The drive axle of a small pallet truck rocks about a shaft that points along the truck, so that both wheels follow the floor. One of these blocks carries each end of the shaft.

- Seat: a 6 mm steel base plate. The shaft's axis is 28 mm above its top.
- Bearing: a flanged dry bush, 16 mm bore, 18 mm outside, 11 mm long in its seat, with a 24 mm flange toward the axle.
- Worst loads at the bush: 0.5 kN vertical, 1.9 kN sideways when the truck turns on the spot, 0.6 kN along the shaft when it starts or brakes.
- A scanner hangs 56 mm above the base plate over the front block, and is taken off before the axle. Tools can only reach in from above.
- The axle is taken out for service, and must return to the same place without adjustment.
- Dry, dusty halls. 400 a year.

The bush needs a reamed H7 seat parallel to the foot, so the block is milled from 6061 flat bar: 48 mm wide, 44 mm high, 16 mm thick. The bush bears with 1.9 kN / (16 × 11 mm) = 11 MPa, modest for a dry composite bush.

Two M6 screws pass down through the full height, 16 mm either side of the bore, into threads in the base plate. That leaves 3.7 mm of wall between screw hole and bore. With 6 mm heads the whole stands 50 mm high, 6 mm below the scanner.

The truck hangs on the shaft, so the vertical load pulls the block up, 10.5 mm from the foot's outer edge. Thrust along the shaft tips the block over that edge of its 16 mm foot: (0.6 kN × 28 mm + 0.5 kN × 10.5 mm) / 8 mm = 2.8 kN, or 1.4 kN a screw. The sideways load tips it over its 48 mm width, and pulls mostly on the far screw: (1.9 kN × 28 mm + 0.5 kN × 24 mm) / 40 mm = 1.6 kN. An M6 holds either easily.

An 8 mm dowel in the foot, under the bore, brings the block back to its place after service. Its hole is 11 mm deep and stops well short of the bush.

CAD program (CadQuery, mm):

```python
"""Journal block. Its bore runs along z, its foot faces -y.

The origin lies on the shaft's axis, in the face toward the axle. GROUND, DECK and PIVOT_Z are heights above the floor.
"""

import cadquery as cq

SIDES = (-1, 1)  # the two screws, along x
CLEARANCE = {3: 3.4, 4: 4.5, 5: 5.5, 6: 6.6, 8: 9}  # screw holes
EDGE = 0.5  # lead-in chamfer
GROUND = 18
BASE_T = 6
DECK = GROUND + BASE_T
PIVOT_Z = 52
BUSH_D = 18
BLOCK_W = 48
BLOCK_T = 16
BLOCK_H = 44
BLOCK_PITCH = 32
BLOCK_R = 2
DOWEL_D = 8
DOWEL_DEPTH = 10


def blind_hole(d, depth):
    """A drilled hole from y = 0 toward +y with its point."""
    return (
        cq.Workplane("XY")
        .polyline([(0, 0), (d / 2, 0), (d / 2, depth), (0, depth + 0.18 * d)])
        .close()
        .revolve(360, (0, 0, 0), (0, 1, 0))
    )


foot = DECK - PIVOT_Z
block = (
    cq.Workplane("XY", origin=(0, foot, -BLOCK_T))
    .box(BLOCK_W, BLOCK_H, BLOCK_T, centered=(True, False, False))
    .edges("|Z and >Y")
    .fillet(BLOCK_R)
    .faces(">Z")
    .workplane(origin=(0, 0, 0))
    .hole(BUSH_D)
    .edges("%CIRCLE")
    .edges(cq.selectors.RadiusNthSelector(-1))
    .chamfer(EDGE)
)
block = (
    block.copyWorkplane(cq.Workplane("XZ", origin=(0, foot, -BLOCK_T / 2)))
    .pushPoints([(s * BLOCK_PITCH / 2, 0) for s in SIDES])
    .hole(CLEARANCE[6])
)
block = block.cut(blind_hole(DOWEL_D, DOWEL_DEPTH + 1).translate((0, foot, -BLOCK_T / 2)))

result = block
```
